The rear wheels of a small skid-steered robot run free on fixed axles, and this hub is their middle. Datum: the tyre's inner face, on the axis, outward positive.

The axle is an M3 bolt. A nut on it has its face at −1.5 mm, and the bolt ends at 14.5 mm. A lock nut 4 mm high holds the wheel and must be filled by the thread. Two nylon sleeves, 5 mm outside, 3.2 mm inside and 5 mm long, are in stock as bushes. The tyre is 18 mm wide, with a free seat of 27.8 mm and a groove 0.5 mm deep at 9 mm.

The wheel turns at up to 400 rpm, bears 0.6 N and is pushed sideways at the floor, 21.5 mm below the axis, with as much. Yearly need: 1,000, in dry rooms.

The sideways push matters more than the weight: 0.6 × 21.5 = 13 N mm tries to tilt the wheel. I set the two sleeves nearly as far apart as the axle allows. The boss runs from −1.4 to 9.8 mm, with 0.1 mm of float at each end; the lock nut then ends at 13.9 mm, inside the bolt's 14.5. The sleeves' centres are 6.2 mm apart, so the tilt costs about 2 N on each.

The hub is moulded in PA6. Two stepped pins form the bore and meet at a shoulder 1.2 mm long, against which the sleeves stop. Each seat is 4.9 mm across, a press of 0.1 mm, over a straight land of 2.8 mm, and then widens towards its mouth. The nuts trap the sleeves as well.

A 2 mm disc carries the rim. At 28.4 mm it stretches the tyre by 2%, and a bead 0.5 mm high sits in the tyre's groove. Slots 7 mm deep divide the rim's outer end into 13 fingers.

The part in build123d (millimetres):

```python
"""Idler hub."""

import math
from build123d import *

BEAM_L, BEAM_W, WALL = 90, 10, 2
M3_HOLE = 3.2
DRAFT = 0.6  # on moulded faces, degrees
STRIP_T = 2
SPACER_D = 5
SPACER_M = 5
PLAY = 0.2
TYRE_W = 18
RIM_D, RIM_BORE, RIM_FROM, RIM_TO = 28.4, 23.2, 0.5, 17
BEAD_H, BEAD_W, BEAD_Z = 0.5, 0.8, TYRE_W / 2  # keeps the tyre on the rim
FINGERS, FINGER_GAP, FINGER_L = 13, 2.7, 7
DISC_Z, DISC_T = 1.5, 2
BOSS_D = 8.4
IDLER_BOSS_L = 11.2
BUSH_PRESS, LAND = 0.1, 2.8  # of the bushes, which the axle's nuts also trap; the length that one pin forms without draft
RAIL_Y = (BEAM_L - BEAM_W) / 2
TAB_FACE = WALL / 2 + STRIP_T  # from a beam's middle to the back of a bracket or nut in its slot
MOTOR_Y = RAIL_Y + TAB_FACE
TYRE_GAP = 1.5  # to the rails and the cross beams' ends
WHEEL_Y = BEAM_L / 2 + TYRE_GAP
IDLER_BOSS_FROM = MOTOR_Y + STRIP_T + PLAY / 2 - WHEEL_Y  # it reaches in to the axle's square nut
LEAD_IN = 0.4
TAPER = math.tan(math.radians(DRAFT))


def rim_line(shrink=0.0):
    """The rim's outer face with its bead, as (radius, z) from the inner side outward; it tapers both ways from the bead."""
    r = (RIM_D - shrink) / 2
    return [(r - (BEAD_Z - RIM_FROM) * TAPER, RIM_FROM), (r, BEAD_Z - BEAD_W / 2 - BEAD_H), (r + BEAD_H, BEAD_Z - BEAD_W / 2),
            (r + BEAD_H, BEAD_Z + BEAD_W / 2), (r, BEAD_Z + BEAD_W / 2 + BEAD_H), (r - (RIM_TO - BEAD_Z) * TAPER, RIM_TO)]


def hub_blank(foot, top):
    """Rim with its ring of fingers, disc, and boss from foot to top; z = 0 is the tyre's inner face."""
    floor, bore, boss = DISC_Z + DISC_T, RIM_BORE / 2, BOSS_D / 2
    with BuildPart() as hub:
        with BuildSketch(Plane.XZ) as section:
            Polygon(*rim_line(), (bore + (RIM_TO - floor) * TAPER, RIM_TO), (bore, floor), (boss, floor), (boss - (top - floor) * TAPER, top), (0, top),
                    (0, foot), (boss - LEAD_IN, foot), (boss, DISC_Z), (bore, DISC_Z), (bore + LEAD_IN, RIM_FROM), align=None)
            chamfer(section.vertices().group_by(Axis.Y)[-1], LEAD_IN)
            fillet(section.vertices().filter_by_position(Axis.Y, floor - 0.1, floor + 0.1), DISC_T / 2)
        revolve(axis=Axis.Z)
        with BuildSketch(Plane.XY.offset(RIM_TO - FINGER_L)):
            with PolarLocations((RIM_D + RIM_BORE) / 4, FINGERS):
                Rectangle(RIM_D - RIM_BORE, FINGER_GAP)
        extrude(amount=FINGER_L, taper=-2 * DRAFT, mode=Mode.SUBTRACT)
    return hub.part


blank, end = hub_blank(IDLER_BOSS_FROM, IDLER_BOSS_FROM + IDLER_BOSS_L), IDLER_BOSS_L / 2
with BuildPart() as hub:
    add(blank)
    with BuildSketch(Plane.XZ.shift_origin((0, 0, IDLER_BOSS_FROM + end))):  # a seat for a nylon bush at each end
        seat, clear, floor = (SPACER_D - BUSH_PRESS) / 2, M3_HOLE / 2 + PLAY, end - SPACER_M
        Polygon((0, 0), (clear, 0), (clear + PLAY, floor), (seat, floor), (seat, floor + LAND), ((SPACER_D + LEAD_IN) / 2, end), (0, end), align=None)
        mirror(about=Plane.XZ)
    revolve(axis=Axis.Z, mode=Mode.SUBTRACT)

result = hub.part
```
